When a high-voltage fuse blows, its striker tips a small flap, and the flap must turn an earthed trip shaft some distance away. This part connects the two.

- The flap is at 12 kV and the trip shaft is earthed. At least 125 mm of air must lie between bare metal at the two ends.
- From the trip lever's pivot, the flap's pivot lies 253.8 mm to the right and 272.3 mm below.
- Both pivots are shoulder screws, 8 mm in diameter with 6 mm long shoulders. They must turn freely.
- The striker's 80 N reaches the part as a push of about 73 N.
- Damp indoor air, up to 40 °C.
- Three per cabinet, 1,800 a year.

Since one end is live and the other earthed, the link itself has to be the insulator. GPO-3, a glass-polyester laminate, does that and is stiff enough to push.

The pivots are √(253.8² + 272.3²) = 372.2 mm apart. Between the 13 mm screw heads about 359 mm of link remain, far more than the 125 asked for.

A long thin strut fails by buckling, so that sets the section. At 20 x 5 mm the second moment is 208 mm⁴. With a modulus of 10 GPa, π² x 10,000 x 208 / 372² gives about 150 N, twice the push.

The 5 mm thickness also leaves 1 mm of play on the 6 mm shoulders, and 8.2 mm holes let the ends turn. The outline is a plain bar with round ends, routed from sheet and drilled in a jig.

The model, in build123d:

```python
"""Trip link."""

import math
from build123d import *

def polar(radius, angle):
    return Vector(radius * math.cos(math.radians(angle)), radius * math.sin(math.radians(angle)))


def bearing(way):
    return math.degrees(math.atan2(way.Y, way.X))


PLATE = 5
LINK_HOLE = 8.2
TRIP = Vector(-209, 1030)
TRIP_LEVER_R = 40
TRIP_LEVER_ANGLE = 30
FLAP = Vector(100, 812)
FLAP_TAIL_ANGLE = 239
TRIP_PIN, FLAP_TAIL = TRIP + polar(TRIP_LEVER_R, TRIP_LEVER_ANGLE), FLAP + polar(TRIP_LEVER_R, FLAP_TAIL_ANGLE)
PLANES = {"x": (Plane.YZ, 1), "y": (Plane.XZ, -1), "z": (Plane.XY, 1)}
ORIGIN = Vector(0, 0)


def circles(d, *centres):
    with BuildSketch() as sketch:
        with Locations(*centres or [ORIGIN]):
            Circle(d / 2)
    return sketch.sketch


def arm(start, end, d, end_d=None):
    """Two circles and their tangents: a lever, a link or a slot."""
    start, end, end_d = Vector(start), Vector(end), end_d or d
    way, spread = bearing(end - start), math.degrees(math.acos((d - end_d) / 2 / (end - start).length))
    with BuildSketch() as sketch:
        with BuildLine():
            heel = ThreePointArc(*(start + polar(d / 2, way + angle) for angle in (spread, 180, -spread)))
            nose = ThreePointArc(*(end + polar(end_d / 2, way + angle) for angle in (-spread, 0, spread)))
            Line(heel @ 1, nose @ 0)
            Line(nose @ 1, heel @ 0)
        make_face()
    return sketch.sketch


def pad(sketch, axis, start, end, mode=Mode.ADD):
    """Extrudes a sketch between two places on an axis."""
    plane, sign = PLANES[axis]
    extrude(plane.offset(sign * min(start, end)) * sketch, amount=abs(end - start), dir=plane.z_dir * sign, mode=mode)


def flat(sketch, t):
    with BuildPart() as piece:
        pad(sketch, "z", 0, t)
    return piece.part


length = (FLAP_TAIL - TRIP_PIN).length

result = flat(arm(ORIGIN, (length, 0), 20) - circles(LINK_HOLE, ORIGIN, (length, 0)), PLATE)
```
